- Takes the drive from a servo's motor pinion and passes it to a steel pinion on the same axis.
- Datum: the wheel's axis, Z = 0 at its underside.
- Motor pinion: nylon, 7 teeth, module 0.15, 25°, profile shift 0.5, tip diameter 1.45 mm; axis 3.75 mm away. Its hub, 1.8 mm across, reaches under the wheel's teeth and ends at Z −0.2. Ratio 7:43.
- Steel pinion: its lower end is a toothed stub, 7 teeth of module 0.3, profile shift 0.4, reduced to 2.2 mm across and 0.8 mm long. Wider teeth follow above. The two must turn as one.
- Room: a fixed floor at Z −0.3, another wheel at Z 1.1, and a wall 3.44 mm from the axis.
- Load: 5.7 N mm at stall; up to 10,500 rpm, greased.
- 50,000 a year.

Acetal suits this wheel because the tooth force is only 1.8 N and it runs on nylon. Moulding gives the 43 fine teeth directly. They are 6.64 mm over the tips, which leaves 0.12 mm to the wall.

The wheel is 0.8 mm thick, as long as the pinion's stub, with 0.3 mm free above and below, but 0.2 mm over the motor pinion's hub. Its bore copies the stub's seven teeth, so the torque passes through tooth flanks and not through friction. The bore is 0.04 mm tight on the stub's diameter and stays clear at its roots.

A wheel filled from one side would shrink out of round. Three gates, evenly spaced at 2.1 mm radius, prevent that. Each sits in a pocket 0.25 mm deep in the underside, so that its remnant cannot scrape the floor.

The part in FreeCAD (millimetres):

```python
"""First wheel. The moulded wheel, with a pocket round each gate that keeps its vestige off the floor below."""

from math import acos, cos, pi, radians, sin, tan
import FreeCAD as App
import Part
from FreeCAD import Vector


class Gear:
    def __init__(self, module, teeth, shift, tip_d, backlash, dedendum=1.25):
        self.module = module
        self.teeth = teeth
        self.shift = shift
        self.tip_d = tip_d
        self.backlash = backlash
        self.dedendum = dedendum


LEAD_IN, SMALL_CHAMFER = 0.15, 0.1
PRESSURE_ANGLE = 25
FAST_WHEEL = Gear(0.15, 43, -0.5, 6.64, 0.02)
SMALL_PINION, LAST_PINION = Gear(0.3, 7, 0.4, 2.86, 0.005), Gear(0.3, 8, 0.4, 3.18, 0.005)
OUTPUT_WHEEL = Gear(0.3, 21, -0.4, 6.7, 0.01)
FREE_WHEEL = Gear(0.3, 21, -0.4, 6.7, 0.025)  # early in the train, where play hardly reaches the horn
WHEELS = {1: FAST_WHEEL, 2: FREE_WHEEL, 3: FREE_WHEEL, 4: OUTPUT_WHEEL}
PINIONS = {1: SMALL_PINION, 2: SMALL_PINION, 3: SMALL_PINION, 4: LAST_PINION}
FACE = {1: 0.8, 2: 0.5, 3: 0.7, 4: 1.1}
STUB_D = {SMALL_PINION: 2.2, LAST_PINION: 2.5}  # the pinion's teeth, turned down where they key into the wheel
WHEEL_PILOT_D = {SMALL_PINION: 1.75, LAST_PINION: 2.05}
PRESS, PLASTIC_PRESS = 0.01, 0.04  # on the diameter: in steel, and of teeth, knurls and housings in plastic
EDGE = 0.05
WHEEL_GATES, WHEEL_GATE_R, GATE_POCKET_D, GATE_POCKET_DEPTH = 3, 2.1, 1.2, 0.25  # under the moulded wheel


def root_d(gear):
    return gear.module * (gear.teeth + 2 * (gear.shift - gear.dedendum))


def polar(r, angle):
    return Vector(r * cos(angle), r * sin(angle), 0)


def half_tooth(gear, r):
    """Half the angle that an involute tooth takes up at radius r."""
    pressure = radians(PRESSURE_ANGLE)
    pitch_r = gear.module * gear.teeth / 2
    thickness = gear.module * (pi / 2 + 2 * gear.shift * tan(pressure)) - gear.backlash
    roll = acos(min(1, pitch_r * cos(pressure) / r))
    return thickness / (2 * pitch_r) + tan(pressure) - pressure - tan(roll) + roll


def flank_radii(gear, inner_d=None):
    """Where a flank is plotted: from the root, closely along the involute, to the tip."""
    low, high = (inner_d or root_d(gear)) / 2, gear.tip_d / 2
    start = max(low, gear.module * gear.teeth / 2 * cos(radians(PRESSURE_ANGLE)))
    return [low] * (start > low) + [start + (high - start) * (k / 5) ** 1.5 for k in range(6)]


def spline(points):
    curve = Part.BSplineCurve()
    curve.interpolate(points)
    return curve.toShape()


def gear_outline(gear, inner_d=None):
    """The section of a spur gear, with a tooth on +X."""
    radii, step = flank_radii(gear, inner_d), 2 * pi / gear.teeth
    low, high = radii[0], radii[-1]
    edges = []
    for k in range(gear.teeth):
        rising = [polar(r, k * step - half_tooth(gear, r)) for r in radii]
        falling = [polar(r, k * step + half_tooth(gear, r)) for r in reversed(radii)]
        next_root = polar(low, (k + 1) * step - half_tooth(gear, low))
        edges += [
            spline(rising),
            Part.Arc(rising[-1], polar(high, k * step), falling[0]).toShape(),
            spline(falling),
            Part.Arc(falling[-1], polar(low, (k + 0.5) * step), next_root).toShape(),
        ]
    return Part.Face(Part.Wire(edges))


def keyed_bore(n):
    """The teeth of pinion n as its wheel's bore has them: tight on the stub's diameter."""
    pinion = PINIONS[n]
    tip_d = STUB_D[pinion] - (PLASTIC_PRESS if WHEELS[n] == FAST_WHEEL else PRESS)
    return Gear(pinion.module, pinion.teeth, pinion.shift, tip_d, 0)


def lead_in(d, z, size=LEAD_IN):
    """Chamfers the mouth of a hole that runs down from height z."""
    return Part.makeCone(d / 2, d / 2 + size, size, Vector(0, 0, z - size))


def wheel(n):
    pilot = WHEEL_PILOT_D[PINIONS[n]]
    height = Vector(0, 0, FACE[n])
    body = gear_outline(WHEELS[n]).extrude(height)
    bore = gear_outline(keyed_bore(n), pilot).extrude(height)
    return body.cut(bore).cut(lead_in(pilot - EDGE, FACE[n]))


part = wheel(1)
for k in range(WHEEL_GATES):
    centre = polar(WHEEL_GATE_R, 2 * pi * k / WHEEL_GATES)
    part = part.cut(Part.makeCone(GATE_POCKET_D / 2, GATE_POCKET_D / 2 - SMALL_CHAMFER, GATE_POCKET_DEPTH, centre))

result = part
Part.show(result)
```
